- Takes 3.0 kN from a stack of disc springs (20 × 10.2 mm) on its front face, z = 0, and pulls a drawbar with it.
- Drawbar: 10.15 mm to z 16, then M8 × 1 to z 36. It carries 50 bar fluid, which must not reach the springs.
- Shaft: bore 21 mm, ending at z 49. The nut turns with it at 42,000 rpm and slides 3.5 mm forward and 2.5 mm back.
- Release piston: pushes at z 70 with a ring face 12.2 to 18.4 mm across, shaft at rest.
- Rotary-union stem enters the rear end: 9 mm pilot 4.5 mm long, then M8 × 1 to 13 mm deep. It must run true.
- Three inductive switches, tips 14.3 mm from the axis, must tell the nut's positions apart. They stand at z 58.4, 62 and 64.5 and need a 0.3 mm gap.
- Needed: 300 a year.

Running true at 42,000 rpm sets the fit. The nut weighs about 0.16 kg. With 0.015 mm play it can sit 0.0075 mm off centre, which gives 0.16 × 7.5e-6 × 4,398² = 23 N. So it is ground to 20.985 mm and guided over 49 mm.

Turned 31CrMoV9, nitrided, resists wear in the bore and under the discs and piston. The piston's 3.0 kN makes only about 21 MPa on the rear face.

A flange 28 mm across and 2 mm wide at z 62 is the switches' target. It is narrow, so that each position lines up with its own switch.

An O-ring groove at z 6 seals on the smooth bar ahead of the thread. The rear end has an M8 × 1 thread and a ground 9 mm pilot, which centres the union's stem better than a thread would. Flats 17 mm across take a spanner.

CAD program (CadQuery, mm):

```python
"""Drawbar nut."""

import cadquery as cq

EDGE = 0.4  # chamfer on turned edges
THIN_SEAL_W, THIN_SEAL_DEEP = 2, 1.2  # O-ring groove for a cord of 1.5
BAR_D = 10.15
BAR_THREAD = 8
X_BAR_SHOULDER = 318
X_BAR_END = 338
X_BAR_NUT, BAR_NUT_D, BAR_NUT_FIT, BAR_NUT_L, TARGET_D, TARGET_Z, TARGET_L = 302, 21, 0.015, 70, 28, 62, 2
ROD_D, PILOT_D, PILOT_L, UNION_THREAD_L, NUT_SEAL = 20, 9, 5, 8, 6  # the union's stem is centred by a ground pilot and face in the nut
BAR_NUT_FLATS = (17, BAR_NUT_L - 6, BAR_NUT_L)

body_r = (BAR_NUT_D - BAR_NUT_FIT) / 2
target_r = TARGET_D / 2
target_low, target_high = TARGET_Z - TARGET_L / 2, TARGET_Z + TARGET_L / 2
rod_r = ROD_D / 2
bore_r = (BAR_D + 0.15) / 2
thread_r = BAR_THREAD / 2
core_r = (BAR_THREAD - 1) / 2
pilot_r = PILOT_D / 2
shoulder = X_BAR_SHOULDER - X_BAR_NUT
bar_thread_end = X_BAR_END + 2 - X_BAR_NUT
pilot_z = BAR_NUT_L - PILOT_L
union_thread_z = pilot_z - UNION_THREAD_L - 2

outside = [
    (body_r - EDGE, 0),
    (body_r, EDGE),
    (body_r, target_low),
    (target_r - 0.2, target_low),
    (target_r, target_low + 0.2),
    (target_r, target_high - 0.2),
    (target_r - 0.2, target_high),
    (rod_r, target_high),
    (rod_r, BAR_NUT_L - EDGE),
    (rod_r - EDGE, BAR_NUT_L),
]
inside = [
    (bore_r + 0.2, 0),
    (bore_r, 0.2),
    (bore_r, shoulder),
    (thread_r, shoulder),
    (thread_r, bar_thread_end),
    (core_r, bar_thread_end),
    (core_r, union_thread_z),
    (thread_r, union_thread_z),
    (thread_r, pilot_z),
    (pilot_r, pilot_z),
    (pilot_r, BAR_NUT_L - 0.2),
    (pilot_r + 0.2, BAR_NUT_L),
]

piece = (
    cq.Workplane("XZ")
    .polyline(outside + inside[::-1])
    .close()
    .revolve(360, (0, 0, 0), (0, 1, 0))
)

# groove in the bore
recess = (
    cq.Workplane("XY", origin=(0, 0, NUT_SEAL - THIN_SEAL_W / 2))
    .circle(BAR_D / 2 + THIN_SEAL_DEEP)
    .extrude(THIN_SEAL_W)
)

across, low, high = BAR_NUT_FLATS
flats = (
    cq.Workplane("XY", origin=(0, 0, low))
    .pushPoints([(0, across), (0, -across)])
    .rect(2 * across, across)
    .extrude(high - low)
)

result = piece.cut(recess).cut(flats)
```
